- Covers six service holes in the underside of a drone's body and comes off for access to the plugs behind them.
- Datum: the centre of the flat lower plate.
- Service holes: 60 mm across, centred on a 98 mm radius, every 60 degrees from 0.
- Threaded M4 posts stand behind the plate at 122 mm radius, at 30, 150, 210 and 330 degrees. They tie the plate to the deck above it, which would otherwise be free to buckle under thrust. The cover's screws are all that holds them to the plate.
- Three nuts hang below the plate. They reach out to 50 mm from the centre and must stay free.
- The next hardware outside begins at about 199 mm radius.
- It sees grit, wet grass and rotor wash. The screws carry the posts' pull; the sheet is only squeezed under their heads.
- Needed: 150 a year.

One ring covers all six holes, so the fitter removes four screws instead of a lid for each hole. The holes reach from 68 to 128 mm radius. The ring runs from 56 to 134 mm, which overlaps them by 12 mm inside and 6 mm outside.

The 112 mm opening clears the nuts by 6 mm and leaves them in reach with the cover on. It also saves about 32 g against a full disc.

Four 4.5 mm holes take M4 screws into the posts, with nearly 10 mm of metal to the rim. They lie between the service holes, where the plate behind is solid. The same screws tie the deck to the plate, so the drone mustn't fly until all four are back in and tight.

As the sheet is only squeezed under the screw heads, 1.21 mm of 5052-H32 is enough, and it stands wet grass once anodised. It is laser-cut flat: 150 a year wouldn't repay a stamping die.

The model, in CadQuery:

```python
"""Belly cover."""

import math
import cadquery as cq

CLEAR = {3: 3.4, 4: 4.5, 5: 5.5}  # clearance holes by thread
TIE_R = 122
TIE_ANGLES = (30, 150, 210, 330)
BELLY_D = 268
BELLY_BORE = 112
BELLY_T = 1.21


def polar(radius, angle):
    return radius * math.cos(math.radians(angle)), radius * math.sin(math.radians(angle))


TIES = [polar(TIE_R, angle) for angle in TIE_ANGLES]

result = (
    cq.Workplane("XY")
    .circle(BELLY_D / 2)
    .circle(BELLY_BORE / 2)
    .pushPoints(TIES)
    .circle(CLEAR[4] / 2)
    .extrude(BELLY_T)
)
```
